Carries one end of a rotor that turns at 300 rpm in muddy water, on the flat face of an aluminium leg. Datum: the rotor's axis on that face; distances up the leg, and out towards the rotor.

1. Leg: 28 mm wide at its narrowest. An 11 mm pilot hole 25 mm up, and an 11 mm wide upright slot 51 mm up, both 1.5 mm deep. M4 studs come through their middles. At the driven end the shaft runs on through a 17 mm hole to a second lip seal, set in the leg's far face.
2. Bearing 10 × 22 × 6 mm, against the leg. A foam ring, 28 mm outside and 3 mm thick, seals round it.
3. Lip seal, 20 mm outside, 5 mm wide, on a shaft of up to 14 mm. It must run true and clear of the bearing.
4. Rotor: a 20 mm hub ends 17 mm out; a 34 mm shoulder ends 24 mm out. Gravel must not reach the seal.
5. Loads: 45 N upwards when the raft is set down, 21 N along the axis either way.

2,000 a year.

The seats work under water, so the plastic must not swell: acetal rather than nylon. The holder is moulded round two brass inserts for the studs. Moulding alone won't hold the shaft true, so the bearing seat, seal seat and both spigots are then milled in one set-up.

The bearing seat is 21.92 mm, a light press on 22 mm. Thrust goes into its step one way and into the leg the other. The seal sits 2 mm beyond the bearing, in front of a web with a 15.4 mm hole.

The spigots are 10.95 mm across and 1.5 mm long. The lower one locates the holder in the round pilot; the upper, in the slot, only stops it turning.

A skirt 38 mm across reaches 22 mm out. It covers the last 5 mm of the hub and stops 2 mm before the shoulder, so gravel meets a narrow bent path. The foam ring is squeezed to 2 mm in its recess.

The model, in CadQuery:

```python
"""Bearing holder. Seats and spigots are cut in one set-up, with the inserts already in, so that the shaft runs true in the leg's seal."""

import cadquery as cq

DRAFT, STOCK = 0.6, 0.25  # of the mouldings; left in cored seats that are then cut true
SCREW_Z = -160
LEG_SCREWS_Z = (-109, -135)
M4_CLEAR = 4.5
INSERT_D = 5.6
INSERT_L = 8.2
INSERT_HEAD = (7.1, 0.8)
BEARING_D, BEARING_W, BEARING_SEAT = 22, 6, 21.92  # 6900-2RS
SEAL_D, SEAL_W, SEAL_GAP = 20, 5, 2  # radial seals with two lips and grease between them; each stands clear of its bearing
WASHER_D = 28
WASHER_ROOM = 2
HOLDER_D, HOLDER_L, HOLDER_WALL, HOLDER_WEB, HOLDER_HOLE, STRAP_W, STRAP_T, STRAP_TOP = 38, 22, 2.4, 2, 15.4, 24, 8, 58
HOLDER_BOSS, HOLDER_TIE, PILOT_D, SPIGOT_FIT, SPIGOT_L = 11.5, 5, 11, 0.05, 1.5
LEAD_IN = 0.3
SPIGOT_D = PILOT_D - SPIGOT_FIT


def spin(corners):
    """Revolves corners (radius, z) about z."""
    return cq.Workplane("XZ").polyline(corners).close().revolve(360, (0, 0, 0), (0, 1, 0))


HOLDER_SCREWS = [(0, z - SCREW_Z) for z in LEG_SCREWS_Z]
HOLDER_WEB_Z = BEARING_W + SEAL_GAP + SEAL_W
HOLDER_INSERTS = [cq.Location((x, y, -SPIGOT_L), (180, 0, 0)) for x, y in HOLDER_SCREWS]


def insert_room():
    """What a moulded-in insert and the pin that shuts its far end leave free."""
    head, height = INSERT_HEAD
    return spin([(0, -SPIGOT_L - STRAP_T), (M4_CLEAR / 2, -SPIGOT_L - STRAP_T), (M4_CLEAR / 2, -INSERT_L), (INSERT_D / 2, -INSERT_L), (INSERT_D / 2, -height), (head / 2, -height), (head / 2, 0), (0, 0)])


def strap_block(width, length, radius, height):
    """A drafted block with rounded corners, centred on the strap."""
    outline = cq.Sketch().rect(width, length).vertices().fillet(radius)
    return cq.Workplane("XY", origin=(0, STRAP_TOP / 2, 0)).placeSketch(outline).extrude(height, taper=2)


def holder_moulding():
    """z = 0 lies against the leg. The skirt at its far end keeps gravel from the seal."""
    rim, seat, web = HOLDER_D / 2, BEARING_D / 2, HOLDER_WEB_Z
    seal = SEAL_D / 2 - STOCK
    holder = (
        strap_block(STRAP_W, STRAP_TOP, 5, STRAP_T)
        .cut(strap_block(STRAP_W - 2 * HOLDER_WALL, STRAP_TOP - 2 * HOLDER_WALL, 5 - HOLDER_WALL, STRAP_T - HOLDER_WALL))
        .cut(cq.Workplane("XY").circle(rim - 1).extrude(STRAP_T))
    )
    holder = holder.union(spin([
        (rim - HOLDER_WALL, 0), (rim, 0), (rim - 0.4, HOLDER_L), (rim - HOLDER_WALL + 0.2, HOLDER_L), (rim - HOLDER_WALL, web + HOLDER_WEB), (HOLDER_HOLE / 2, web + HOLDER_WEB),
        (HOLDER_HOLE / 2, web), (seal - 0.1, web), (seal, BEARING_W), (seat - STOCK - 0.1, BEARING_W), (seat - STOCK, WASHER_ROOM + 0.3 + STOCK), (seat + 0.3, WASHER_ROOM),
        (WASHER_D / 2 - 0.3, WASHER_ROOM), (WASHER_D / 2 - 0.15, web), (rim - HOLDER_WALL - 0.2, web),
    ]))
    for x, y in HOLDER_SCREWS:
        boss = cq.Solid.makeCone(HOLDER_BOSS / 2 - 0.1, HOLDER_BOSS / 2, SPIGOT_L + STRAP_T - 1, pnt=cq.Vector(x, y, -SPIGOT_L))
        holder = holder.union(cq.Workplane(obj=boss))
    tie = (  # ties the lower boss to the rim
        cq.Workplane("XY", origin=(0, rim, STRAP_T - 1))
        .rect(HOLDER_TIE, HOLDER_WALL)
        .extrude(1 - STRAP_T, taper=DRAFT)
    )
    holder = holder.union(tie)
    room = insert_room().val()
    for place in HOLDER_INSERTS:
        holder = holder.cut(cq.Workplane(obj=room.moved(place)))
    return holder


spigot_cut = (
    cq.Workplane("XY")
    .pushPoints(HOLDER_SCREWS)
    .circle(HOLDER_BOSS)
    .circle(SPIGOT_D / 2)
    .extrude(-SPIGOT_L)
)

result = (
    holder_moulding()
    .cut(cq.Workplane("XY").circle(SEAL_D / 2).extrude(HOLDER_WEB_Z))
    .cut(cq.Workplane("XY").circle(BEARING_SEAT / 2).extrude(BEARING_W))
    .cut(spigot_cut)
    .faces("<Z")
    .edges(cq.selectors.RadiusNthSelector(-1))
    .chamfer(LEAD_IN)
)
```
